This plate sits between motor and gears in a steering servo and sets the gear centres. Datum: body centre, z from the base.

- Case recess: oval R9.25 about x = −10.75 and 10.4, floor at 20.3, open below to R8.6 round the potentiometer, but for a rib 3 wide that reaches in to x = −16.65 and carries the first screw; M1.6 threads at (−18.15, 0), (0.8, ±7.4). The cover fits round R9.15, below 25.3; its two ribs, 3.5 wide at x = 0.8, reach in to y = ±8.2 and down to 23.8, and place it lengthwise.
- x = 9, below: motor 17 across, face at 21.5, pilot 5 × 1, M1.6 threads at y = ±5.5, pinion 4.5 across, up to 25.0.
- x = 9, above: 2 mm gear pin from 26.6; its gear runs at 28.7 and has a 7.8 hollow down to 25.1.
- x = 0: 2 mm gear pin from 21.5, in a bush, shank 3.2 × 1.4, seated at 23.1. Its gear, 14.7 across, is lowered from above to 23.5.
- x = −10.75: bearing 6 × 12 × 3 from 25.2, inner ring fixed, 175 N sideways. Potentiometer face at 20.3, 9.8 across its flats in y, pilot 4 × 1, 2.5 shaft rising through; lugs at 16.3 with 1.4 screws at y = ±6.7.

The seats of bush, bearing, upper pin and motor pilot keep each axis within a zone of 0.11, measured from the bush's seat, and their diameters within ±0.04.

Greased; 20,000 a year.

So many seats at different heights call for one moulding. PA6-GF30 gives the stiffness, and the gear seats' core pins are corrected after the first shots.

- The plate is 2.8 mm thick on the recess floor and 1.6 over the motor.
- A hollow post of 5.99 mm carries the bearing and lets the potentiometer's shaft through. At its foot 175 N × 3.6 mm gives 0.63 N m, so the post widens to 7.4 and six gussets, 1.2 thick, tie it to the rim. Towards the gear at x = 0 it is cut back to 3.1 from its axis; but even the bare 5.99 tube, bored 2.8, would see only 31 MPa there, and conditioned PA6-GF30 bears about 100.
- A bridge spans the motor pinion, with its roof 0.3 above it, and holds the second pin 2 mm deep. It stays inside the gear's hollow, and is cut back so that the gear at x = 0 can pass on its way down.
- The three deck screws lie sunk in notches of the rim; the two at the sides also take the cover's ribs.
- A flat 0.6 deep at the motor end keeps the gate's stub off the recess.

The model, in FreeCAD:

```python
"""Gear deck."""

import math
import FreeCAD as App
import Part
from FreeCAD import Vector


class Gear:
    def __init__(self, module, teeth, shift):
        self.module, self.teeth, self.shift = module, teeth, shift


WIDTH = 20.6
DRAFT, CORE_DRAFT, LEAD_IN, BLEND = 1.0, 0.5, 0.3, 0.4
WHEEL_1 = Gear(0.3, 48, -0.45)
PINION_1, WHEEL_2 = Gear(0.3, 11, 0.45), Gear(0.3, 49, -0.45)
PINION_3, OUTPUT_WHEEL = Gear(0.5, 10, 0.4), Gear(0.5, 33, -0.4)
AXIS_B = 0.0  # gears 1 and 3
AXIS_A = AXIS_B - PINION_3.module * (PINION_3.teeth + OUTPUT_WHEEL.teeth) / 2  # the output
AXIS_C = AXIS_B + PINION_1.module * (PINION_1.teeth + WHEEL_2.teeth) / 2  # the motor and gear 2
PIN_D = 2.0
SLIP = 0.01
PLASTIC_PRESS = 0.04
END_PLAY, PILOT_PLAY, PASS_ROOM, TIP_ROOM = 0.1, 0.03, 0.1, 0.3  # at each face, a side, for a gear on its way in, and round the teeth
EDGE = 0.15  # chamfer where a wall is too thin for the full lead-in
BUSH_D = 3.2
MOTOR_PILOT_D = 5.0
MOTOR_SCREW_Y = 5.5
MOTOR_SCREW_D = 1.6
MOTOR_SCREWS = [(AXIS_C, side * MOTOR_SCREW_Y) for side in (-1, 1)]
POT_HEIGHT = 4.0
POT_PLATE = 0.8
POT_PILOT_D = 4.0
POT_PILOT = 1.0
POT_SHAFT_D = 2.5
POT_SCREW_Y = 6.7
POT_SCREW_D = 1.4
POT_SCREW = 5.0
POT_BOSS_R = 1.65
DECK_SOLE, DECK_BOTTOM, DECK_TOP, RIM_TOP = 20.3, 21.5, 23.1, 25.1  # the sole thickens the plate everywhere but over the motor
REBATE_R, REBATE_END, RIM_INNER_R, SPIGOT_PLAY = 9.25, 10.4, 8.2, 0.1  # the oval recess in which the deck registers
SOLE_GAP, MOTOR_ROOM_R = 9.0, 8.7
DECK_SCREW_X, DECK_SCREW_Y, DECK_SCREW_SEAT, DECK_NOTCH = 0.8, 7.4, 21.8, 3.5  # the screws are the same as the motor's
DECK_SCREWS = [(AXIS_A - DECK_SCREW_Y, 0), (DECK_SCREW_X, -DECK_SCREW_Y), (DECK_SCREW_X, DECK_SCREW_Y)]
BRIDGE_R, BRIDGE_NECK_R, BRIDGE_ROOF, BRIDGE_SHOULDER, BRIDGE_TOP, BRIDGE_PIN_DEPTH = 3.6, 2.3, 25.3, 26.5, 28.6, 2.0
POST_SHOULDER_R, GATE_FLAT = 3.7, 0.6
GUSSET_ANGLES, GUSSET_WIDTH, GUSSET_TOP = (58, 100, 142), 1.2, 24.7  # to each side of the post
LOWER_BORE, LOWER_WIDTH = 6.0, 3.0
LOWER_Z = 25.2


def slot(x0, x1, radius, z):
    """A slot outline along x, with its end arcs centred at x0 and x1."""
    return Part.Wire([
        Part.LineSegment(Vector(x0, -radius, z), Vector(x1, -radius, z)).toShape(),
        Part.Arc(Vector(x1, -radius, z), Vector(x1 + radius, 0, z), Vector(x1, radius, z)).toShape(),
        Part.LineSegment(Vector(x1, radius, z), Vector(x0, radius, z)).toShape(),
        Part.Arc(Vector(x0, radius, z), Vector(x0 - radius, 0, z), Vector(x0, -radius, z)).toShape(),
    ])


def oval(radius, z):
    """An oval from the output axis to the motor end."""
    return slot(AXIS_A, REBATE_END, radius, z)


def tip_d(gear):
    return gear.module * (gear.teeth + 2 + 2 * gear.shift)


def turned(points, x=0.0):
    """The solid that a half section of (radius, z) points sweeps about an upright axis at x."""
    corners = [Vector(x + r, 0, z) for r, z in points]
    face = Part.Face(Part.makePolygon(corners + corners[:1]))
    return face.revolve(Vector(x, 0, 0), Vector(0, 0, 1), 360)


def crosswise(points):
    """The solid with a section of (x, z) points, across the whole width."""
    corners = [Vector(x, -WIDTH / 2, z) for x, z in points]
    return Part.Face(Part.makePolygon(corners + corners[:1])).extrude(Vector(0, WIDTH, 0))


def lean(height, degrees=CORE_DRAFT):
    return height * math.tan(math.radians(degrees))


def deck_underside():
    """The holes that the deck's mould cores from below."""
    r, pilot = POT_SHAFT_D / 2 + 0.1, POT_PILOT_D / 2 + PILOT_PLAY
    boss_bottom, hole_r = DECK_SOLE - POT_HEIGHT, 0.4 * POT_SCREW_D
    holes = [turned([(0, DECK_SOLE), (pilot + LEAD_IN, DECK_SOLE), (pilot, DECK_SOLE + LEAD_IN), (pilot, DECK_SOLE + POT_PILOT + 0.1),
                     (r + lean(6), DECK_SOLE + POT_PILOT + 0.1), (r, LOWER_Z + LOWER_WIDTH), (0, LOWER_Z + LOWER_WIDTH)], AXIS_A)]
    pilot = MOTOR_PILOT_D / 2 + PILOT_PLAY
    holes.append(turned([(0, DECK_BOTTOM), (pilot + LEAD_IN, DECK_BOTTOM), (pilot, DECK_BOTTOM + LEAD_IN), (pilot, DECK_TOP),
                         (pilot - lean(2, 2), BRIDGE_ROOF), (0, BRIDGE_ROOF)], AXIS_C))
    for side in (-1, 1):
        holes.append(Part.makeCone(hole_r + lean(POT_HEIGHT), hole_r, POT_SCREW - POT_PLATE + 0.6,
                                   Vector(AXIS_A, side * POT_SCREW_Y, boss_bottom)))
    return holes


def gear_1_room(room):
    """What gear 1 sweeps as it slides down its pin, with so much room round its teeth."""
    r = tip_d(WHEEL_1) / 2 + room
    return Part.makeCone(r, r + lean(6), 6, Vector(AXIS_B, 0, DECK_TOP))


def bearing_post():
    """The post of the lower bearing, with gussets that tie its foot to the rim."""
    r, top = (LOWER_BORE - SLIP) / 2, LOWER_Z + LOWER_WIDTH - END_PLAY
    post = turned([(0, DECK_TOP), (POST_SHOULDER_R + BLEND, DECK_TOP), (POST_SHOULDER_R + 0.1, DECK_TOP + BLEND), (POST_SHOULDER_R, LOWER_Z),
                   (r, LOWER_Z), (r, top - LEAD_IN), (r - LEAD_IN, top), (0, top)], AXIS_A)
    height = GUSSET_TOP - DECK_TOP
    reach = Part.Face(oval(RIM_INNER_R + BLEND, DECK_TOP)).extrude(Vector(0, 0, height))
    gussets = []
    for angle in GUSSET_ANGLES:
        for side in (-1, 1):
            gusset = Part.makeBox(WIDTH, GUSSET_WIDTH, height, Vector(AXIS_A, -GUSSET_WIDTH / 2, DECK_TOP))
            gussets.append(gusset.rotated(Vector(AXIS_A, 0, 0), Vector(0, 0, 1), side * angle).common(reach))
    return post.multiFuse(gussets).removeSplitter().cut(gear_1_room(TIP_ROOM))


bush_r, pin_r, pin_floor, neck_top_r = (BUSH_D - PLASTIC_PRESS) / 2, PIN_D / 2, BRIDGE_TOP - BRIDGE_PIN_DEPTH, BRIDGE_NECK_R - 0.1
outer_r = REBATE_R - SPIGOT_PLAY

# the bridge over the motor pinion is cut back where gear 1 runs
bridge = turned([(0, DECK_TOP), (BRIDGE_R, DECK_TOP), (BRIDGE_R - 0.1, BRIDGE_SHOULDER - 0.5), (BRIDGE_R - 0.6, BRIDGE_SHOULDER), (0, BRIDGE_SHOULDER)], AXIS_C)
bridge = bridge.cut(gear_1_room(TIP_ROOM))
# its neck carries pin C, and is cut back only so far that gear 1 passes on its way in
neck = turned([(0, BRIDGE_ROOF), (BRIDGE_NECK_R, BRIDGE_ROOF), (neck_top_r, BRIDGE_TOP), (0, BRIDGE_TOP)], AXIS_C)
bridge = bridge.fuse(neck.cut(gear_1_room(PASS_ROOM))).removeSplitter()
bridge = bridge.cut(turned([(0, pin_floor), (pin_r, pin_floor), (pin_r, BRIDGE_TOP - LEAD_IN), (pin_r + EDGE, BRIDGE_TOP), (0, BRIDGE_TOP)], AXIS_C))

# plate and rim
plate = Part.Face(oval(outer_r, DECK_BOTTOM)).extrude(Vector(0, 0, DECK_TOP - DECK_BOTTOM))
rim_lean = lean(RIM_TOP - DECK_TOP)
rim = Part.makeLoft([oval(outer_r, DECK_TOP), oval(outer_r - rim_lean, RIM_TOP)], True, True)
pocket = Part.makeLoft([oval(RIM_INNER_R, DECK_TOP), oval(RIM_INNER_R + rim_lean, RIM_TOP)], True, True)
pocket = pocket.makeFillet(BLEND, [e for e in pocket.Edges if abs(e.CenterOfMass.z - DECK_TOP) < 0.01])
flat_x = REBATE_END + RIM_INNER_R - GATE_FLAT  # the rim keeps its wall behind the gate's flat
limit = crosswise([(AXIS_A - WIDTH, DECK_TOP), (flat_x, DECK_TOP), (flat_x + rim_lean, RIM_TOP), (AXIS_A - WIDTH, RIM_TOP)])
limit = limit.makeFillet(BLEND, [e for e in limit.Edges if e.CenterOfMass.distanceToPoint(Vector(flat_x, 0, DECK_TOP)) < 0.01])
deck = plate.fuse(rim).cut(pocket.common(limit))
deck = deck.fuse(bridge).removeSplitter()

# the sole stands on the rebate's floor, on both sides of the motor
sole_height = DECK_BOTTOM - DECK_SOLE
sole_lean = lean(sole_height, 5 * DRAFT)
sole = Part.makeLoft([oval(outer_r - sole_lean, DECK_SOLE), oval(outer_r, DECK_BOTTOM)], True, True)
sole = sole.cut(Part.makeCone(MOTOR_ROOM_R + sole_lean, MOTOR_ROOM_R, sole_height, Vector(AXIS_C, 0, DECK_SOLE)))
sole = sole.cut(crosswise([(AXIS_C - SOLE_GAP / 2 - sole_lean, DECK_SOLE), (AXIS_C + SOLE_GAP / 2 + sole_lean, DECK_SOLE),
                           (AXIS_C + SOLE_GAP / 2, DECK_BOTTOM), (AXIS_C - SOLE_GAP / 2, DECK_BOTTOM)]))
deck = deck.fuse(sole.Solids).removeSplitter()

# a flat keeps the gate's stub off the rebate
deck = deck.cut(Part.makeBox(1, WIDTH, 6, Vector(REBATE_END + outer_r - GATE_FLAT, -WIDTH / 2, DECK_SOLE)))
deck = deck.fuse(bearing_post()).removeSplitter()

# bosses for the potentiometer's screws
bosses = [Part.makeCone(POT_BOSS_R - lean(POT_HEIGHT, DRAFT), POT_BOSS_R, POT_HEIGHT, Vector(AXIS_A, side * POT_SCREW_Y, DECK_SOLE - POT_HEIGHT))
          for side in (-1, 1)]
deck = deck.fuse(bosses).removeSplitter()
deck = deck.cut(deck_underside())

# the bush's seat; pin B stands on the sole under it
deck = deck.cut(turned([(0, DECK_BOTTOM), (bush_r, DECK_BOTTOM), (bush_r, DECK_TOP - LEAD_IN), (bush_r + EDGE, DECK_TOP), (0, DECK_TOP)], AXIS_B))

# the deck's screws lie sunk in three notches of the rim
for x, y in DECK_SCREWS:
    notch = Part.makeLoft([slot(0, 2 * DECK_NOTCH, DECK_NOTCH / 2, DECK_SCREW_SEAT),
                           slot(0, 2 * DECK_NOTCH, DECK_NOTCH / 2 + lean(RIM_TOP - DECK_SCREW_SEAT), RIM_TOP)], True, True)
    notch.Placement = App.Placement(Vector(x, y, 0), App.Rotation(Vector(0, 0, 1), math.copysign(90, y) if y else 180))
    deck = deck.cut(notch)
for x, y in DECK_SCREWS + MOTOR_SCREWS:
    deck = deck.cut(Part.makeCylinder(MOTOR_SCREW_D / 2 + 0.1, DECK_TOP - DECK_SOLE, Vector(x, y, DECK_SOLE)))

result = deck.removeSplitter()
Part.show(result)
```
